Please design the last gear of a brush roller's drive, which also has to turn the roller. Measure z along its axis from the gearbox's mounting face, in mm. It meshes with a PA6 pinion of module 0.8 with 16 teeth, shifted by +0.3 module, at 19.2 between centres; the ratio is 2:1. Gears may fill z=2.3 to 10.7, but the pinion is in one piece with a larger wheel, which turns at z=7.1 to 10.4 and comes within 4.4 of our gear's axis. A bronze bush, bore 10, lies at z=-2 to 2. The lid has a hole of 5.2 at z=11 to 13. The roller has a 7.3 mm square socket, straight from z=-11 to -14.6 and flared toward the gearbox, because owners swing the roller out by its far end. Running load is 0.04 N m at 1,200 rpm, with peaks of 0.1 N m when hair jams it. There is no grease at the roller. We use 500,000 a year.

Gear, shaft and coupling are one acetal moulding. Acetal slides well on bronze and on PA6, and no joint is left to slip.

The 2:1 ratio gives 32 teeth, shifted by −0.3 module to suit the pinion. They are 4.2 mm wide. At the peak the tooth force is 0.1/0.0128 = 7.8 N, and bending is about 7.8/(4.2 × 0.8 × 0.35) = 7 MPa.

A journal of 9.85 mm runs in the bush, and a 5 mm stub in the lid's hole steadies the other end. Beyond the bush follows a 7 mm square that ends at z = −14, so 3 mm of it sits in the straight part of the socket. Its end is chamfered to find the socket when the roller is swung back.

Bores of 3.4 and 2.2 mm from the two ends thin the walls, but not evenly: the journal keeps 3.2 mm, against about 1.6 mm in the square, which limits the bore. The journal can therefore still sink a little as it cools. Its cavity is first cut slightly small, and opened to give 9.85 mm once the first mouldings have been measured for size and roundness. The two bores stop 2 mm apart, so dust cannot pass through.

The model, in FreeCAD:

```python
"""Roller drive gear."""

import math
import FreeCAD as App
import Part
from FreeCAD import Vector

DRAFT = 0.6


def polar(radius, angle):
    return Vector(radius * math.cos(math.radians(angle)), radius * math.sin(math.radians(angle)), 0)


MODULE, COUNT = 0.8, 32
SHIFT, BACKLASH = 0.3, 0.15  # in modules
LID_TOP = 13
GEAR_FOOT = 2.3
GEAR_FACE = 3.6
GEAR_LONG = 8.4
DRIVE_SQUARE = 7
DRIVE_END = 14


def window(z, width, radius):
    """A square wire with round corners at the height z."""
    c = width / 2 - radius
    arcs = [
        Part.makeCircle(radius, Vector(x, y, z), Vector(0, 0, 1), 90 * k, 90 * k + 90)
        for k, (x, y) in enumerate([(c, c), (-c, c), (-c, -c), (c, -c)])
    ]
    edges = []
    for k in range(4):
        start, end = arcs[k - 1].Vertexes[-1].Point, arcs[k].Vertexes[0].Point
        edges += [Part.LineSegment(start, end).toShape(), arcs[k]]
    return Part.Wire(edges)


def teeth(module, count):
    """Involute teeth, 20 degrees. The wheel has a gap toward -x."""
    shift, pressure = -SHIFT, math.radians(20)
    pitch = module * count / 2
    base, tip, root = pitch * math.cos(pressure), pitch + module * (1 + shift), pitch - module * (1.25 - shift)
    half = (math.pi / 2 + 2 * shift * math.tan(pressure) - BACKLASH / 2) / count + math.tan(pressure) - pressure
    flank = []
    for r in (base, (base + tip) / 2, tip):
        a = math.acos(min(base / r, 1))
        flank.append((r, math.degrees(half - math.tan(a) + a)))
    step = 360 / count
    edges = []
    for k in range(count):
        middle = k * step + 180 + step / 2
        rise = [polar(r, middle - a) for r, a in flank]
        fall = [polar(r, middle + a) for r, a in flank[::-1]]
        gap = [polar(root, middle + flank[0][1] + 1), polar(root, middle + step - flank[0][1] - 1)]
        following = polar(base, middle + step - flank[0][1])
        edges += [
            Part.Arc(*rise).toShape(),
            Part.LineSegment(rise[-1], fall[0]).toShape(),
            Part.Arc(*fall).toShape(),
            Part.LineSegment(fall[-1], gap[0]).toShape(),
            Part.LineSegment(gap[0], gap[1]).toShape(),
            Part.LineSegment(gap[1], following).toShape(),
        ]
    return Part.Face(Part.Wire(edges))


def boss(root, tip, d, draft=DRAFT):
    """A round boss, d across at its tip."""
    height = abs(tip - root)
    foot, axis = Vector(0, 0, root), Vector(0, 0, math.copysign(1, tip - root))
    if draft:
        wide = d / 2 + height * math.tan(math.radians(draft))
        return Part.makeCone(wide, d / 2, height, foot, axis)
    return Part.makeCylinder(d / 2, height, foot, axis)


def output_wheel(module, count, hub):
    top, floor = GEAR_FOOT + GEAR_FACE + 0.6, GEAR_FOOT + 2.2
    wheel = teeth(module, count).translated(Vector(0, 0, GEAR_FOOT)).extrude(Vector(0, 0, top - GEAR_FOOT))
    rim = module * (count / 2 - 1.25 - SHIFT) - 1.6
    web = boss(floor, top, 2 * rim, 0).cut(boss(floor, top, hub, 0))
    return wheel.cut(web).fuse(boss(GEAR_FOOT + 1, GEAR_FOOT + GEAR_LONG, hub - 0.2))


def drive(root, tip, width, radius, draft, chamfer):
    """The drive square, which narrows toward its chamfered tip."""
    slope = math.tan(math.radians(draft))
    shoulder = tip + chamfer
    inset, end_inset = (root - shoulder) * slope, (root - tip) * slope + chamfer
    return Part.makeLoft([
        window(root, width, radius),
        window(shoulder, width - 2 * inset, radius - inset),
        window(tip, width - 2 * end_inset, radius - end_inset),
    ], True, True)


gear = output_wheel(MODULE, COUNT, 7)
gear = gear.multiFuse([
    boss(GEAR_FOOT + GEAR_LONG, LID_TOP, 5, 0),
    boss(GEAR_FOOT, -4.2, 9.85, 0),
    drive(-4.2, -DRIVE_END, DRIVE_SQUARE, 0.6, 0.5, 0.4),
]).removeSplitter()
gear = gear.cut(boss(-DRIVE_END, GEAR_FOOT, 3.4))
gear = gear.cut(boss(LID_TOP, GEAR_FOOT + 2, 2.2))

result = gear
Part.show(result)
```
